A liquid-cooled plate for a processor needs a removable connection between each of its two ports and a rubber hose. Measure from the port's face, outward positive.
- Port, in copper: face 16.5 mm across. A cone narrows from 11.4 to a smooth seat of 10.6, which runs from -1.1 to -2.6; G1/8 thread follows to -10.2. The joint must seal in the seat.
- Hose: EPDM, 12.7 bore, held by an ear clamp 7 wide.
- Coolant: 25% propylene glycol, 1 l/min, 3 bar working and 9 bar proof. No aluminium, zinc or plain steel.
- A tug of 100 N sideways at the outer end must not bend it.
- It is tightened to 5 N m with a spanner.
- Room: 12 mm around the axis, 35 mm outward.
- 600 a year.

Glycol and the tug on the hose point to stainless 316, turned from 18 mm hexagon bar so that the spanner flats come with the stock.

The stud is 8 mm long and engages about five full pitches. Its 16.5 mm shoulder stops on the port's face, so the seal's squeeze doesn't depend on torque. Behind it, an 8.2 mm neck carries a 1.5 mm O-ring in the 10.6 seat: 1.2 mm of room, 20% squeeze. A 10.8 mm step holds the ring back from the wide end of the cone.

The neck is the weak section, bored 5.5. The tug, 28 mm away, bends it with 65 MPa, and preload adds about 88, against 205 yield.

The stem is 13.4 mm, so the hose stretches over it. A groove near the tip takes a 1.78 mm O-ring that stands 0.6 proud as the hose's bead. Between groove and hexagon 9.5 mm is left for the clamp. The stem is bored out to 9 mm.

CAD program (CadQuery, mm):

```python
"""Fitting."""

from math import cos, radians, tan
import cadquery as cq

COLLAR_D = 16.5
G_MAJOR = 9.728
PORT_SEAT = (10.6, 2.6)
HEX_AF = 18
HEX_FROM = 1
HEX_TO = 9.3
FLANGE_D = COLLAR_D
CONE_D = 20.4  # the hexagon's corners are turned to this, and off at 30 degrees
CONE_L = (CONE_D - FLANGE_D) / 2 * tan(radians(30))
STEM_D, STEM_L, STEM_R, BORE = 13.4, 25.5, 1.2, 9
BAND_D, BAND_AT, BAND_W, RING_AT, RING_GROOVE, RING_ROOT = 13.1, 16, 2, 20, 2.4, 11.1
NOSE_D, NOSE_AT, LEAD = 12.6, 22.6, 0.5
STUD_L, STUD_LEAD, NECK_D, THROAT_D, THROAT_TO = 8, 0.7, 8.2, 5.5, 4
STEP_D, STEP_L = 10.8, 0.6  # keeps the port ring from the wide end of the port's cone

stud, neck, flange, stem, nose = (d / 2 for d in (G_MAJOR, NECK_D, FLANGE_D, STEM_D, NOSE_D))
profile = [
    (THROAT_D / 2, -STUD_L), (stud - STUD_LEAD, -STUD_L), (stud, STUD_LEAD - STUD_L), (stud, -PORT_SEAT[1]),
    (neck, -PORT_SEAT[1]), (neck, -STEP_L), (STEP_D / 2, -STEP_L), (STEP_D / 2, 0), (flange, 0),
    (flange, HEX_FROM), (CONE_D / 2, HEX_FROM + CONE_L),
    (CONE_D / 2, HEX_TO - CONE_L), (flange, HEX_TO), (stem, HEX_TO), (stem, NOSE_AT - stem + nose), (nose, NOSE_AT),
    (nose, STEM_L - LEAD), (nose - LEAD, STEM_L), (BORE / 2, STEM_L), (BORE / 2, THROAT_TO), (THROAT_D / 2, THROAT_TO),
]
stem_root = cq.selectors.BoxSelector(
    (-stem - 0.1, -stem - 0.1, HEX_TO - 0.1), (stem + 0.1, stem + 0.1, HEX_TO + 0.1), boundingbox=True
)
body = (
    cq.Workplane("XZ")
    .polyline(profile)
    .close()
    .revolve(360, (0, 0, 0), (0, 1, 0))
    .edges(stem_root)
    .fillet(STEM_R)
)

for d, at, width in ((BAND_D, BAND_AT, BAND_W), (RING_ROOT, RING_AT, RING_GROOVE)):
    groove = cq.Workplane("XY", origin=(0, 0, at - width / 2)).circle(d / 2 + stem).circle(d / 2).extrude(width)
    body = body.cut(groove)

hexagon = cq.Workplane("XY").polygon(6, HEX_AF / cos(radians(30))).extrude(STEM_L, both=True)

result = body.intersect(hexagon)
```
